Fingers turn a needle valve's stem with this piece, at up to 1.5 N m and with no more than 40 N on each side. The stem is upright, 5.95 mm in diameter, and ends 2.7 mm above the grip's centre. One side of it carries a flat, 2.2 mm from the stem's axis and reaching from 4.3 mm below the centre to the top. Pipe clamps begin 34 mm from the stem axis on two sides, and a nut's top lies 18.2 mm below the centre; the grip must turn full circle clear of both. It must come off for service. Two thousand are needed a year.

A cross bar gives the fingers the longest lever in the least metal. At 53 mm long, it has its grooves 41 mm apart, where 1.5 N m takes 1.5 / 0.041 = 37 N a side, and the corners' 27.1 mm sweep stays 6.9 mm clear of the clamps.

It is 12 mm bright 304 bar, turned at both ends and polished, with a shallow groove near each end. The stem's hole is reamed to 6 mm from below and left blind, so the top stays closed, with about 1 mm of metal over the drill's point.

A bought M5 x 10 set screw enters along the bar and bears on the stem's flat, so the handle comes off with a 2.5 mm key. A 5.5 mm key hole, 13 mm deep, leaves only about 10 mm to tap instead of the whole half length. Stem hole and thread are drilled in one jig, so that they meet squarely.

CAD program (build123d, mm):

```python
"""Handle."""

from math import radians, tan
from build123d import *

CHAMFER = 0.4
POINT, JIG_POINT = 140, 118  # drill points on the lathe and in the jig
SHANK_HOLE = 6
HANDLE_D = 12
HANDLE_L = 53
GROOVE_IN, GROOVE_R, GROOVE_DEPTH = 6, 0.5, 0.35
SOCKET_TOP, SOCKET_CORE, SOCKET_DRILLED = 2.7, 5.8, 3.2  # stem hole, above the bar's axis
SCREW_D = 5
KEY_HOLE_D, KEY_HOLE_L = 5.5, 13


def rise(run, angle):
    return run * tan(radians(angle))


def point(d, angle=POINT):
    """Height of a cone of that diameter and included angle."""
    return rise(d / 2, 90 - angle / 2)


UP = (Align.CENTER, Align.CENTER, Align.MIN)
ALONG_X = Plane(origin=(0, 0, 0), x_dir=(0, 0, 1), z_dir=(0, 1, 0))


def half_section(points, plane=Plane.XZ):
    with BuildSketch(plane) as section:
        with BuildLine():
            Polyline(*points, close=True)
        make_face()
    return section.sketch


def drill_end(d, at, way=-1, angle=POINT):
    """The cone that a drill leaves beyond its full diameter."""
    return [(d / 2, at), (0, at + way * point(d, angle))]


def rims(part, radius):
    return part.edges().filter_by(GeomType.CIRCLE).filter_by(lambda e: abs(e.radius - radius) < 0.001)


end = HANDLE_L / 2
with BuildPart() as handle:
    Cylinder(HANDLE_D / 2, HANDLE_L, rotation=(0, 90, 0))
    chamfer(rims(handle, HANDLE_D / 2), CHAMFER)
    with BuildSketch(ALONG_X):  # grooves
        with Locations(*[(HANDLE_D / 2 - GROOVE_DEPTH + GROOVE_R, way * (end - GROOVE_IN)) for way in (-1, 1)]):
            Circle(GROOVE_R)
    revolve(axis=Axis.X, mode=Mode.SUBTRACT)
    # Reamed blind hole for the stem
    revolve(half_section([
        (0, -HANDLE_D), (SHANK_HOLE / 2, -HANDLE_D), (SHANK_HOLE / 2, SOCKET_TOP), (SOCKET_CORE / 2, SOCKET_TOP),
        *drill_end(SOCKET_CORE, SOCKET_DRILLED, 1, JIG_POINT)]), Axis.Z, mode=Mode.SUBTRACT)
    # Key hole and M5 thread from the far end
    revolve(half_section([(0, -end), (KEY_HOLE_D / 2, -end), *drill_end(KEY_HOLE_D, KEY_HOLE_L - end, 1)], ALONG_X),
            Axis.X, mode=Mode.SUBTRACT)
    Cylinder(SCREW_D / 2, end, rotation=(0, -90, 0), align=UP, mode=Mode.SUBTRACT)

result = handle.part
```
